Background: the wheels of a wooden rover model are layered, and a ring on each face gives them their rugged tread.

Requirements, measured from the wheel's centre:
- Outer radius 16 mm, level with two plain discs between the rings. Those discs do the rolling.
- Three 2.5 mm wooden pins at radius 12.8, 120° apart, must grip the ring without glue.
- The discs have windows out to radius 10.8, which should stay in view. At the three pins there is a solid spoke, 4 mm wide, instead.
- The tread should look coarse from arm's length.
- Builders press the pins in by hand, so the wood round them must not split.
- Each rover has twelve rings, which makes 240,000 a year.

The pins decide the shape. A plain ring from radius 11.3 to 16 shows the windows well, but a 2.41 mm pin hole at 12.8 would leave only 0.3 mm of wood on its inner side. I therefore add a round boss of radius 2.6 at each pin. It leaves 1.4 mm there, and reaches inwards only in front of a solid spoke.

Since the plain discs roll, the tread can be as coarse as it likes. Eighteen notches, 1 mm deep and widening outwards, leave lugs about 2.9 mm wide. They are turned so that each pin lies behind a lug, with 2 mm of wood outside it. Six small bumps decorate the bore between the bosses.

The ring is 2 mm plywood, whose crossed layers resist splitting as the pins go in. It is laser-cut in one pass.

CAD program (CadQuery, mm):

```python
"""Tread ring."""

import cadquery as cq

PLY = 2.0  # the ring's thickness, measured for each batch of sheet
GRIP = 0.09  # the pin holes are this much tight; the laser strays by as much, so each batch is set by a sample
DOWEL_D = 2.5
SHEET = cq.Plane(origin=(0, 0, -PLY / 2))  # every plate lies evenly about its own middle plane
WHEEL_R = 16
TREADS, RING_BORE_R, WHEEL_DOWEL_R = 18, 11.3, 12.8
TREAD_NOTCH = [(15, -0.9), (15, 0.9), (16.5, 1.6), (16.5, -1.6)]


def discs(diameter, ring_r, count):
    """Discs of the sheet's thickness, evenly spaced on a circle."""
    return (
        cq.Workplane(SHEET)
        .polarArray(ring_r, 0, 360, count)
        .circle(diameter / 2)
        .extrude(PLY)
    )


piece = cq.Workplane(SHEET).circle(WHEEL_R).circle(RING_BORE_R).extrude(PLY)

notch = cq.Workplane(SHEET).polyline(TREAD_NOTCH).close().extrude(PLY)
for i in range(TREADS):
    piece = piece.cut(notch.rotate((0, 0, 0), (0, 0, 1), (i + 0.5) * 360 / TREADS))

piece = piece.union(discs(2, RING_BORE_R + 0.5, 9))
piece = piece.union(discs(5.2, WHEEL_DOWEL_R, 3))

# Holes that grip a dowel.
piece = piece.cut(discs(DOWEL_D - GRIP, WHEEL_DOWEL_R, 3))

result = piece
```
